- Limits how far a spring-steel flap opens over a vacuum pump's outlet port, and clamps the flap's fixed end.
- Datum: centre of the port, 9 across, in a flat face.
- Flap: 0.3 thick, 16 wide, reaching from 47 behind the port to 7 beyond it. It must be held flat up to 26 from the port, and be free from there on.
- Two M4 cap screws, heads 7 across, at 33 and 42 behind the port, go through stop and flap.
- The open flap should pass as much gas as the port itself.
- Load: 57 blows a second; allow 1 bar over the port, 64 mm² × 0.1 = 6.4 N.
- Works under hot mineral oil, up to 90 °C, with some water in it.
- 4,800 are needed a year.

The lift follows from the port. The gap round a 9 mm port equals the port's own area at a quarter of its diameter, 2.25. A bend of 5°, 26 behind the port's centre, gives 2.27 there. More lift would only bend the flap further.

The stop is laser-cut from 1.5 mm 304 sheet, which water in the oil doesn't rust, and folded once with an inner radius of 1.5. It has the flap's outline, 54 × 16 before bending, so it backs the flap to its tip. The bend begins 3.4 past the nearer screw head, and the heads sit on flat metal.

It must be stiff compared with the flap. With 6.4 N at the port, the moment at the nearer screw's hole is 6.4 × 33 = 211 N·mm on a section modulus of 4.3 mm³, or 49 MPa. The stop gives way by less than 0.1 mm, so the lift hardly changes.

The model, in build123d:

```python
"""Reed stop. x runs from its fixed end, so the port's centre lies at x = 47; the flap lies under z = 0 and opens toward +z."""

from math import radians
from build123d import *

CLEAR = {3: 3.4, 4: 4.5, 5: 5.5, 6: 6.6, 8: 9}
REED_L = 54
REED_W = 16
REED_CLAMP = 19
REED_HOLES = (5, 14)
STOP_T = 1.5
STOP_ANGLE = 5
CUT = Mode.SUBTRACT


def across(x):
    return Plane.YZ.offset(x)


def reed_blank(length=REED_L):
    with BuildSketch() as sketch:
        with Locations((length / 2, 0)):
            RectangleRounded(length, REED_W, 4)
        with Locations(*[(s, 0) for s in REED_HOLES]):
            Circle(CLEAR[4] / 2, mode=CUT)
    return sketch.sketch


blank = reed_blank()
line = REED_CLAMP + 2
angle = STOP_ANGLE
t = STOP_T
radius = STOP_T

half = radians(angle) * (radius + 0.38 * t) / 2
hinge = Axis((line - half, 0, t + radius), (0, -1, 0))
with BuildPart() as part:
    flat = extrude(blank, t, mode=Mode.PRIVATE)
    add(flat.split(across(line - half), Keep.BOTTOM))
    revolve(part.faces().sort_by(Axis.X)[-1], hinge, angle)
    add(flat.split(across(line + half), Keep.TOP).moved(Pos(-2 * half)).rotate(hinge, angle))

result = part.part
```
